The top jet of an oil diffusion pump needs its closing piece. Vapour rises in an aluminium chimney, 36 mm outside and 33 mm inside, and leaves through 14 holes of 4 mm. It must go down and outwards to a cold wall of 118 mm bore, and none may escape upwards.

Datum: the chimney's top, z = 0. The foot of the jet stack, all of aluminium, is at z = -216. The holes are centred at z = -7.5. An aluminium tie rod comes up the axis, with an 8 mm shoulder at z = 0 and an M6 end 9 mm long above it. Through this piece the rod clamps the whole jet stack, and a fitter turns both together by hand to take the stack out. The pump's inlet plane is at z = 15; stay below it. Conditions are vacuum, hot silicone oil and about 220 °C. Make 200 a year.

Nothing may leak upwards, so the cap is solid over the axis and its M6 thread is blind. The thread is 10 mm deep for the 9 mm rod end, so the rod's shoulder meets the cap before the thread runs out, and locks the two together. The core hole is drawn flat at 11.6 mm, leaving 1.4 mm of metal above. A common drill's point would go 1.5 mm deeper and break through, so the drill stops short and an end mill finishes the hole flat.

I turn it from aluminium bar, which expands like the chimney and rod.

A seat 36.6 mm across and 3 mm deep centres it on the chimney, whose top it presses on. Below the seat the inside widens from 41 to 56 mm at z = -18, which covers the holes and turns the vapour down and outwards. The 58 mm lip also gives the fitter a grip. The top is a 45° cone ending at z = 13, 2 mm under the inlet plane when cold. 1 mm would be too little: from foot to tip the stack is 229 mm of aluminium, which at 220 °C grows by 229 × 0.000024 × 200 = 1.1 mm, while the cooled barrel grows far less. Hot, the tip is still about 0.9 mm under the plane.

The part in build123d (millimetres):

```python
"""Jet cap. Tapped blind, so that no vapour gets out above the top jet."""

from build123d import *

EDGE = 0.4
JET_PLAY = 0.6
INNER = (36, 211, 14, 4)
SKIRT_CROWN, SKIRT_SEAT, SKIRT_ROOM, SKIRT_DROP, SKIRT_FLARE = 13, 3, 5, 18, 20  # the crown ends 2 under the inlet plane: the hot stack grows 1.1
TIE_M = 6
JET_TAP = 10
DOWN = (Align.CENTER, Align.CENTER, Align.MAX)
FLIP = Rot(X=180)
PITCH = {3: 0.5, 4: 0.7, 5: 0.8, 6: 1, 8: 1.25, 10: 1.5}
CORE = {3: 2.5, 4: 3.3, 5: 4.2, 6: 5, 8: 6.8, 10: 8.5}


def half_section(*corners):
    """The sketch of a turned piece, from corners (diameter, z) or (diameter, z, chamfer)."""
    with BuildSketch(Plane.XZ) as sketch:
        with BuildLine():
            Polyline([(d / 2, z) for d, z, *_ in corners], close=True)
        make_face()
        for d, z, size in (corner for corner in corners if len(corner) == 3):
            chamfer(sketch.vertices().sort_by_distance((d / 2, z, 0))[0], size)
    return sketch.sketch


def drilled_depth(m, thread):
    return thread + 1.6 * PITCH[m]


def tapped(m, thread, core=None, depth=None):
    """A blind thread and its core hole, down from the current locations."""
    Cylinder(m / 2, thread, align=DOWN, mode=Mode.SUBTRACT)
    Cylinder((core or CORE[m]) / 2, depth or drilled_depth(m, thread), align=DOWN, mode=Mode.SUBTRACT)


def skirt(d, hole):
    """It sits on a chimney of diameter d and turns its vapour down and outward."""
    seat, room, lip = d + JET_PLAY, d + SKIRT_ROOM, d + SKIRT_FLARE
    with BuildPart() as part:
        revolve(half_section((hole, 0), (seat, 0), (seat, -SKIRT_SEAT, EDGE), (room, -SKIRT_SEAT), (lip, -SKIRT_DROP), (lip + 2, -SKIRT_DROP),
                             (lip + 2, 2 - SKIRT_DROP), (room + 3, 0), (room + 3 - 2 * SKIRT_CROWN, SKIRT_CROWN), (hole, SKIRT_CROWN)))
    return part.part


with BuildPart() as part:
    add(skirt(INNER[0], 0))
    with Locations(FLIP):
        tapped(TIE_M, JET_TAP)

result = part.part
```
